The output of a micro servo takes 0.226 N m at stall from an eight-tooth pinion (module 0.35, shift +0.45, 6.0 mm away) and turns a 21-tooth, 4.9 mm horn, which adds 22.6 N of side pull. Heights start at the wheel's underside. The pinion's teeth reach 4.0 mm; a 5 x 8 x 2 mm bearing sits from 4.0 to 6.0 mm; the neck passes a 5.15 mm hole; and the horn, held by a 2 mm tapping screw, fits from 7.6 mm up, with 3 mm of engagement. From below, a 1.5 mm steel shaft enters 4.5 mm, with a flat that leaves it 1.15 mm thick on its last 2.6 mm, and must turn without play. The ratio is 3.125:1. Opposite the pinion, a fixed rib 22° wide, from 4.15 mm radius outward, must stop the wheel 75° each way. It works at -10 to 50 °C, and 50,000 are made yearly.

Wheel, neck and spline are one moulding, so no joint has to carry the stall torque. The teeth bear about 50 N, which calls for glass-filled nylon. The spline's core, 4.4 mm outside and 1.6 mm inside, sees only about 14 MPa in torsion.

The wheel has 25 tooth positions and is 3.9 mm wide. Over 172° it is cut back to 4.0 mm radius, which clears the rib and lets it turn 75° each way. The last teeth are broadened, because they hit the rib.

The 4.95 mm neck carries seven crush ribs for the bearing. They take up moulding spread that a plain press fit would not. A shoulder 0.1 mm high touches only the inner ring and keeps the outer one off the wheel.

The shaft's bore is 1.48 mm, with two small ribs on the flat to remove play. A ring-shaped hollow underneath, 2.8 mm deep, evens the walls against sink. The horn screw's pilot is 5.3 mm deep and stops 0.9 mm above the shaft.

The model, in build123d:

```python
"""Output gear. Origin: the middle of the wheel's underside."""

from collections import namedtuple
from math import acos, cos, degrees, pi, radians, sin, tan
from build123d import *

LEAD_IN = 0.3
SEAT_FIT = 0.05
CRUSH = 0.05
CRUSH_R = 0.2
Teeth = namedtuple("Teeth", "count shift addendum foot")
Stage = namedtuple("Stage", "module pinion wheel")
STAGE_4 = Stage(0.35, Teeth(8, 0.45, 0.85, 0.35), Teeth(25, 0.28, 1.05, 0.4))  # the shifts spread the centres from 5.775 to 6.0 mm
PRESSURE_ANGLE = 20
BACKLASH = 0.1  # modules
FACE_1, FACE_2, FACE_3, FACE_4 = 0.8, 1.2, 2.0, 3.9  # widths of the wheels
WHEEL_GAP = 0.2
GEAR_1_Z = 17.0
GEAR_2_Z = GEAR_1_Z + FACE_1 + WHEEL_GAP
GEAR_3_Z = GEAR_2_Z + FACE_2 + WHEEL_GAP
OUTPUT_Z = GEAR_3_Z + FACE_3 + WHEEL_GAP
SHOULDER_H = 0.1  # keeps the bearing's outer ring off the output wheel
BEARING_Z = OUTPUT_Z + FACE_4 + SHOULDER_H
SPLINE_TEETH, SPLINE_D, SPLINE_ROOT_D = 21, 4.9, 4.4  # 21T micro servo horn
SPLINE_Z, SPLINE_TOP_Z, SPLINE_CHAMFER, SPLINE_CHAMFER_H = 29.2, 32.3, 0.3, 0.6
HORN_PILOT_D = 1.6  # for the horn's 2 mm tapping screw
HORN_PILOT_DEPTH = 5.3
JOURNAL_RIBS, SHOULDER_D = 7, 5.7
HUB_D, RIM_D, CORING_DEPTH = 3.6, 6.0, 2.8
STOP_ANGLE = 75
END_TOOTH, BLANK_R = 6, 4.0  # the sector's broad last tooth each way, and the wheel's radius beyond it
STOP_RIB_ANGLE = 22
BEARING_BORE = 5
BEARING_W = 2
JOURNAL_D = BEARING_BORE - SEAT_FIT
SHAFT_D, SHAFT_L, SHAFT_Z = 1.5, 14.4, 11.7
SHAFT_FLAT = 1.15
SHAFT_FLAT_L = 2.6
HUB_BORE = SHAFT_D - 0.02  # the output gear's light press fit
FLAT_RIB_PITCH = 0.7  # of the output gear's two crush ribs on the flat
ROOM_R = 5.1
ON_BASE = (Align.CENTER, Align.CENTER, Align.MIN)
ON_TOP = (Align.CENTER, Align.CENTER, Align.MAX)


def polar(radius, angle):
    return radius * cos(radians(angle)), radius * sin(radians(angle))


def lead_in(d, way=1, size=LEAD_IN):
    """The cone that chamfers the mouth of a hole of diameter d, which runs up (1) or down (-1) from the origin."""
    return Solid.make_cone(d / 2 + size, d / 2, size, Plane((0, 0, 0), z_dir=(0, 0, way)))


def tip_radius(module, gear):
    return module * (gear.count / 2 + gear.shift + gear.addendum)


def gear_outline(module, gear, first=0.0):
    """Involute teeth with fully rounded roots, thinned by half the backlash, with one tooth at the angle `first`."""
    alpha = radians(PRESSURE_ANGLE)
    pitch_r = module * gear.count / 2
    base_r, foot_r, tip_r = pitch_r * cos(alpha), pitch_r - module * gear.foot, tip_radius(module, gear)
    thickness = module * (pi / 2 + 2 * gear.shift * tan(alpha) - BACKLASH / 2)
    step = 360 / gear.count

    def half_angle(r):
        roll = acos(min(base_r / r, 1))
        return degrees(thickness / (2 * pitch_r) + tan(alpha) - alpha - tan(roll) + roll)

    radii = [tip_r + (foot_r - tip_r) * k / 7 for k in range(8)]
    with BuildLine(mode=Mode.PRIVATE) as tooth:
        for side in (-1, 1):
            flank = Spline(*[polar(r, side * half_angle(r)) for r in radii])
        ThreePointArc(*[polar(tip_r, side * half_angle(tip_r)) for side in (-1, 0, 1)])
        TangentArc(flank @ 1, polar(foot_r, step - half_angle(foot_r)), tangent=flank % 1)
    return Face(Wire([edge.rotate(Axis.Z, first + k * step) for k in range(gear.count) for edge in tooth.edges()]))


def wheel_outline(stage):
    """A stage's wheel, with a tooth toward +x."""
    return gear_outline(stage.module, stage.wheel)


def sector(r0, r1, angle):
    """Part of a ring, centred on -x."""
    spots = (180 - angle / 2, 180, 180 + angle / 2)
    with BuildSketch(mode=Mode.PRIVATE) as outline:
        with BuildLine():
            for r in (r0, r1):
                ThreePointArc(*[polar(r, a) for a in spots])
            for a in spots[::2]:
                Line(polar(r0, a), polar(r1, a))
        make_face()
    return outline.sketch


def d_hole(d, grip=0.0):
    """A hole of diameter d for either end of the potentiometer shaft, which grips its flat by so much."""
    with BuildSketch(mode=Mode.PRIVATE) as outline:
        Circle(d / 2)
        with Locations((SHAFT_FLAT - grip - SHAFT_D / 2, 0)):
            Rectangle(SHAFT_D, SHAFT_D, align=(Align.MIN, Align.CENTER), mode=Mode.SUBTRACT)
    return outline.sketch


spline_z, top, grip = SPLINE_Z - OUTPUT_Z, SPLINE_TOP_Z - OUTPUT_Z, SHAFT_Z + SHAFT_L - OUTPUT_Z
step = 360 / SPLINE_TEETH
tooth = ((SPLINE_ROOT_D, -0.42), (SPLINE_D, -0.12), (SPLINE_D, 0.12), (SPLINE_ROOT_D, 0.42))  # diameter, share of the pitch
with BuildPart() as gear:
    # Spline, with a lead-in for the horn
    with BuildSketch(Plane.XY.offset(spline_z)):
        Polygon(*[polar(d / 2, (k + share) * step) for k in range(SPLINE_TEETH) for d, share in tooth], align=None)
    extrude(amount=top - spline_z)
    with Locations((0, 0, top)):
        Cone(SPLINE_D / 2 - SPLINE_CHAMFER + top * SPLINE_CHAMFER / SPLINE_CHAMFER_H, SPLINE_D / 2 - SPLINE_CHAMFER, top, align=ON_TOP, mode=Mode.INTERSECT)
    Cylinder(JOURNAL_D / 2, spline_z, align=ON_BASE)
    # Crush ribs and shoulder for the bearing
    with PolarLocations(BEARING_BORE / 2 + CRUSH - CRUSH_R, JOURNAL_RIBS):
        Cylinder(CRUSH_R, BEARING_Z + BEARING_W - OUTPUT_Z, align=ON_BASE)
    Cylinder(SHOULDER_D / 2, BEARING_Z - OUTPUT_Z, align=ON_BASE)
    # The wheel is a sector, whose two broad last teeth meet the top cover's stop rib over their whole width
    with BuildSketch():
        add(wheel_outline(STAGE_4))
        add(sector(BLANK_R, tip_radius(STAGE_4.module, STAGE_4.wheel), 360 - 2 * END_TOOTH * 360 / STAGE_4.wheel.count))
        add(sector(BLANK_R, ROOM_R, 2 * STOP_ANGLE + STOP_RIB_ANGLE), mode=Mode.SUBTRACT)
    extrude(amount=FACE_4, dir=(0, 0, 1))
    # Coring
    with BuildSketch():
        Circle(RIM_D / 2)
        Circle(HUB_D / 2, mode=Mode.SUBTRACT)
    extrude(amount=CORING_DEPTH, mode=Mode.SUBTRACT)
    # The potentiometer's shaft bottoms in its bore: a round pilot, then a flat whose crush ribs take out the play
    Cylinder(HUB_BORE / 2, grip - SHAFT_FLAT_L + WHEEL_GAP, align=ON_BASE, mode=Mode.SUBTRACT)
    add(lead_in(HUB_BORE), mode=Mode.SUBTRACT)
    with BuildSketch():
        add(d_hole(HUB_BORE))
        with Locations((SHAFT_FLAT - SHAFT_D / 2 - CRUSH + CRUSH_R, 0)), GridLocations(0, FLAT_RIB_PITCH, 1, 2):
            Circle(CRUSH_R, mode=Mode.SUBTRACT)
    extrude(amount=grip, mode=Mode.SUBTRACT)
    with Locations((0, 0, top)):
        Cylinder(HORN_PILOT_D / 2, HORN_PILOT_DEPTH, align=ON_TOP, mode=Mode.SUBTRACT)

result = gear.part
```
